- Job: the lower of two plates that join the eight arms of an outdoor drone. It also carries the landing gear and a power board.
- Datum: plate centre. Arms lie at 0°, 45° and so on.
- On top, each arm has two clamp blocks, 33 mm wide and 8 mm long, centred at radius 59 and 104 mm. Each takes two M3 bolts 26 mm apart across the arm.
- Each arm lifts up to 25 N at radius 525 mm; the upper plate shares the bending.
- Below, four landing-gear hangers at x ±33, y ±62 mm, each with two M3 screws 13 mm apart along x.
- Eight M3 posts below at radius 102 mm, midway between arms.
- The power board hangs 5 mm below on four M3 screws in a 30.5 mm square. Its tall parts need a central cross-shaped opening, each leg at least 55 x 18 mm.
- Low mass matters. 25 a year.

One arm's thrust pulls its outer clamp up with 25 x 466 / 45 = 259 N and presses the inner one down with 234 N. With a second plate sharing that, a flat 2 mm sheet of 6061 is enough. Everything is a hole or an outline, so it is laser-cut, deburred and anodised, with no tool to pay for.

The outer clamps' corners reach 109 mm from the centre; a 230 mm disc supports them with 6 mm to spare. All screw holes are 3.4 mm.

Eight 22 mm windows between the arms save mass. They sit at radius 86 mm, which leaves 6 mm of metal to the hanger screws and 3.3 mm to the post holes. The central cross has legs of 62 x 22 mm with 4 mm corners. It clears the board's tall parts and still leaves 2.5 mm round the board's screw holes. The plate weighs about 190 g.

CAD program (FreeCAD, mm):

```python
"""Lower plate."""

import math
import FreeCAD as App
import Part
from FreeCAD import Vector

ARMS = 8
ARM_PITCH = 360 / ARMS
CLAMP_BOLTS = 26
ROOT_CLAMPS = (59, 104)
M3_CLEAR = 3.4
HUB_D, PLATE_T = 230, 2
LOWER_WINDOW_R = 86
WINDOW_D = 22
BOARD_WINDOW = (62, 22)  # a cross in the lower plate, over the power board's tall parts and the joints of the pack leads
BELLY_POST_R = 102
RAIL_X = 33
HANGER_Y = 62
HANGER_SCREWS = 13
BOARD_HOLES = 30.5


def polar(radius, angle):
    return radius * math.cos(math.radians(angle)), radius * math.sin(math.radians(angle))


def clamp_bolts(stations):
    return [(r, side * CLAMP_BOLTS / 2) for r in stations for side in (-1, 1)]


ROOT_BOLTS = clamp_bolts(ROOT_CLAMPS)
HANGERS_AT = [(x, y) for x in (-RAIL_X, RAIL_X) for y in (-HANGER_Y, HANGER_Y)]
HANGER_HOLES = [(x + side * HANGER_SCREWS / 2, y) for x, y in HANGERS_AT for side in (-1, 1)]
BELLY_POSTS = [polar(BELLY_POST_R, ARM_PITCH * (k + 0.5)) for k in range(ARMS)]
BOARD_POSTS = [(x * BOARD_HOLES / 2, y * BOARD_HOLES / 2) for x in (-1, 1) for y in (-1, 1)]


def cylinders(diameter, points):
    return [Part.makeCylinder(diameter / 2, PLATE_T, Vector(x, y, 0)) for x, y in points]


def centre_plate(window_r):
    """What both centre plates share: the disc, the clamp bolts and the windows between the arms."""
    disc = Part.makeCylinder(HUB_D / 2, PLATE_T)
    bolts = cylinders(M3_CLEAR, ROOT_BOLTS)
    holes = [b.rotated(Vector(0, 0, 0), Vector(0, 0, 1), ARM_PITCH * k) for k in range(ARMS) for b in bolts]
    windows = cylinders(WINDOW_D, [polar(window_r, ARM_PITCH * (k + 0.5)) for k in range(ARMS)])
    return disc.cut(holes + windows)


plate = centre_plate(LOWER_WINDOW_R)

length, width = BOARD_WINDOW
window = Part.makeBox(length, width, PLATE_T, Vector(-length / 2, -width / 2, 0))
window = window.makeFillet(4, [e for e in window.Edges if e.BoundBox.ZLength > PLATE_T / 2])
for turn in (0, 90):
    plate = plate.cut(window.rotated(Vector(0, 0, 0), Vector(0, 0, 1), turn))

plate = plate.cut(cylinders(M3_CLEAR, HANGER_HOLES + BELLY_POSTS + BOARD_POSTS))

result = plate.removeSplitter()
Part.show(result)
```
